Needed: a guard for the brushless motor that drives the oil pump on a small robot excavator. The motor's outer can spins at 7,000 rpm, close to where hands and spilled sand arrive, and it needs air.

Datum: the top face of the pump mount, at its rear edge and mid-width; x runs forward along the motor.

- Mount: 10 mm thick along x, 37.2 mm wide, its two top edges along x rounded to 2 mm, with M3 threads in its top at x = 5 mm, 12 mm to either side.
- Motor: 28 mm across, axis 21 mm below the datum, front end at x = 36 mm.
- The motor's leads come in low from the inboard side, 31 to 37 mm below the datum.
- The deck's floor is 41 mm below the datum. Its rim is 6 mm high and stands 21 mm outboard of the motor's axis and at x = 39 mm, with an inside corner of 3.5 mm radius between.
- It must come off with a hand tool, without disturbing the motor.
- Ten a year.

A 1 mm steel sheet covers the top, both sides and the front with three bends, and needs no tooling of its own. Steel takes a knock in service without cracking.

The inside is 38 mm wide, so the hood drops over the 37.2 mm mount and leaves 5 mm beside the spinning can. Both legs end at x = 37 mm, past the motor's end at 36 mm. At 38 mm they would still stay inside the rim at 39 mm, but the outboard leg's front edge would overlap the rim's rounded corner by 0.04 mm. At 37 mm it has 0.6 mm there.

Both legs reach 38 mm down, past the can's lowest point at 35 mm, and stand 3 mm above the deck's floor. A finger would reach the spinning can through an open front, through a 24 by 27 mm window for air, or under an inboard leg that stopped at 23 mm to pass the leads, 18 mm above the floor. So no opening is wider than 6 mm:

- Four upright slots, 4 by 27 mm, let air in through the outboard leg.
- A flap with four slots, 4 by 24 mm, is bent down from the top to close the front. Its inner face is at x = 39 mm, 3 mm from the can, and it ends 34 mm down, 1 mm above the rim. It is 36 mm wide at its bend, which keeps it clear of the side bends, and 40 mm wide below. A push therefore lands it on the legs' front edges after 2 mm, before it meets the can.
- The inboard leg has a notch 6 mm wide and 9 mm high in its lower edge, where the leads cross at about x = 12 mm. The notch is deburred, to spare their insulation.

Slots pass less air than an open front. The motor's temperature is to be checked over a full run with the first hood, before the others are cut.

Two M3 screws through the top hold it, and it lifts straight off.

CAD program (FreeCAD, mm):

```python
"""Motor hood. Bent hood over the pump motor, with cooling slots too narrow for a finger in its front and its outer side."""

import FreeCAD as App
import Part
from FreeCAD import Vector

CLEAR = {2: 2.4, 2.5: 2.9, 3: 3.4, 4: 4.5}  # ISO 273 medium
MOUNT_T = 10
MOUNT_SCREW = 12
HOOD_L, HOOD_W, HOOD_H, HOOD_T = 37, 40, 39, 1  # the legs' length clears the rim's rounded corner
HOOD_FLAP_AT, HOOD_FLAP_H, HOOD_FLAP_BEND = 39, 34, 36  # inner face, depth, width at the bend
HOOD_SLOT_W, HOOD_SLOT_PITCH, HOOD_SLOTS = 4, 6.5, 4
HOOD_SIDE_SLOTS, HOOD_FRONT_SLOTS = (22, -20.5, 27), (0, -16, 24)  # middle of the row, its height, length of a slot
HOOD_NOTCH, HOOD_NOTCH_H = (8.5, 14.5), 9  # for the motor's leads
X, Y, Z = Vector(1, 0, 0), Vector(0, 1, 0), Vector(0, 0, 1)
SIDES = (-1, 1)  # right, left


def block(xs, ys, zs):
    """A box between two x, two y and two z."""
    size = [abs(b - a) for a, b in (xs, ys, zs)]
    return Part.makeBox(*size, Vector(min(xs), min(ys), min(zs)))


def rounded(shape, radius, middles):
    """The shape with a fillet on each straight edge that has its middle at one of the points."""
    edges = [e for e in shape.Edges if any((e.CenterOfMass - m).Length < 1e-4 for m in middles)]
    return shape.makeFillet(radius, edges)


def slot(centre, across, out, length):
    """An upright slot with round ends, extruded along out."""
    r = HOOD_SLOT_W / 2
    side, up = across * r, Z * (length / 2 - r)
    a, b = centre + side - up, centre + side + up
    c, d = centre - side + up, centre - side - up
    top, bottom = centre + Z * (length / 2), centre - Z * (length / 2)
    wire = Part.Wire([
        Part.LineSegment(a, b).toShape(),
        Part.Arc(b, top, c).toShape(),
        Part.LineSegment(c, d).toShape(),
        Part.Arc(d, bottom, a).toShape(),
    ])
    return Part.Face(wire).extrude(out * HOOD_W)


# the top and its two legs
shells = []
for grow in (HOOD_T, 0):
    y = HOOD_W / 2 - HOOD_T + grow
    body = block((0, HOOD_L), (-y, y), (HOOD_T - HOOD_H, grow))
    shells.append(rounded(body, HOOD_T + grow, [Vector(HOOD_L / 2, s * y, grow) for s in SIDES]))
hood = shells[0].cut(shells[1])

# the front flap and its bend
shells = []
for grow in (HOOD_T, 0):
    x = HOOD_FLAP_AT + grow
    body = block((HOOD_L, x), (-HOOD_FLAP_BEND / 2, HOOD_FLAP_BEND / 2), (-HOOD_FLAP_H, grow))
    shells.append(rounded(body, HOOD_T + grow, [Vector(x, 0, grow)]))
bend = shells[0].cut(shells[1])
flap = block((HOOD_FLAP_AT, HOOD_FLAP_AT + HOOD_T), (-HOOD_W / 2, HOOD_W / 2), (-HOOD_FLAP_H, -2 * HOOD_T))  # laps the legs' front edges
hood = hood.multiFuse([bend, flap]).removeSplitter()

cuts = [block(HOOD_NOTCH, (0, HOOD_W), (HOOD_T - HOOD_H + HOOD_NOTCH_H, -HOOD_H))]
for origin, across, out, (middle, height, length) in (
    (Vector(0, 0, 0), X, Vector(0, -1, 0), HOOD_SIDE_SLOTS),
    (Vector(HOOD_L, 0, 0), Y, X, HOOD_FRONT_SLOTS),
):
    for i in range(HOOD_SLOTS):
        at = middle + (i - (HOOD_SLOTS - 1) / 2) * HOOD_SLOT_PITCH
        cuts.append(slot(origin + across * at + Z * height, across, out, length))
for s in SIDES:
    cuts.append(Part.makeCylinder(CLEAR[3] / 2, HOOD_T, Vector(MOUNT_T / 2, s * MOUNT_SCREW, 0)))

result = hood.cut(cuts).removeSplitter()
Part.show(result)
```
